A compression spring opens both jaws of a gripper, and this piece passes its force to them. Datum: the floor of the spring's round pocket. The spring stands on it, 9.8 mm outside and 7.8 mm inside, and is solid at 5.0 mm. The pocket is 10.2 mm wide at the floor and 10.4 mm at its mouth, 6.5 mm up. A plastic post in its middle, 4.1 mm at the root and 4.0 mm at the tip, is 6 mm high, with a 0.6 mm chamfer round the tip.

Two plastic heels, each rounded to R6, press on the piece side by side along one diameter. They meet it 8.97 mm above the floor with the jaws open and 6.38 mm with them shut, with 22 to 33 N in all. At assembly the first jaw presses it down from the spring's free length, 13.4 mm, and holds it with one heel; the second jaw slides in over it sideways. It must stay square and never jam. 4,000 a year, greased.

The wire's end would dig into the plastic heels, so they get a flat brass face, 9.8 mm across. Its flange is 0.6 mm thick. With the jaws shut that leaves the spring 5.78 mm, clear of its solid 5.0 mm. The rim has a 0.3 mm chamfer, over which the second jaw rides at assembly.

Guidance comes from the post. A spigot 5 mm long and 7.5 mm across centres the spring, and its 4.2 mm bore slides on the post. With the jaws open they still overlap by 1.9 mm at the post's full width; shut, the spigot ends 0.8 mm above the pocket's floor. The bore goes right through, and the heels bear on the ring around it, one on each side, so their forces balance.

At assembly the post doesn't guide it yet. With the spring free the spigot ends 8.4 mm above the floor, 2.4 mm clear of the post, and the first jaw's one heel presses off centre. So the fitter first pushes the piece squarely onto the post, 5 mm down to its open height against about 22 N, and keeps it there until that heel holds it. At 3 mm the spigot only reaches the post's full width, and nothing would keep it square yet. One heel alone tips it, so its free side is held down from the front until the second jaw's heel is over the rim; then the tool must come out of that jaw's way.

The piece is turned and drilled from bar in one chucking, with the bearing face outward. The bore's other end, where the post enters, comes off the parting tool sharp and burred, and could score the post or jam on it. So the bore's edge is broken by 0.15 mm at both ends: in the bearing face in that chucking, and where the post enters after parting off.

The part in OpenSCAD (millimetres):

```openscad
// Spring cap. Sits in the spring's end, slides on the post, and carries both heels
// on its greased face at z = 0; its rim is their lead-in.

$fn = 96;

break = 0.3;  // lead-in chamfers
bore_break = 0.15;  // breaks the bore's edge at both ends
spring_d = 9.8;
cap_t = 0.6;
cap_spigot_d = 7.5;
cap_spigot_l = 5;
cap_bore = 4.2;

module cap() {
    spring_r = spring_d / 2;
    spigot_r = cap_spigot_d / 2;
    bore_r = cap_bore / 2;
    bottom = -(cap_t + cap_spigot_l);

    rotate_extrude()
        polygon([
            [bore_r + bore_break, 0],
            [spring_r - break, 0],
            [spring_r, -break],
            [spring_r, -cap_t],
            [spigot_r, -cap_t],
            [spigot_r, bottom + break],
            [spigot_r - break, bottom],
            // Where the post enters: cut after parting off
            [bore_r + bore_break, bottom],
            [bore_r, bottom + bore_break],
            [bore_r, -bore_break],
        ]);
}

cap();
```
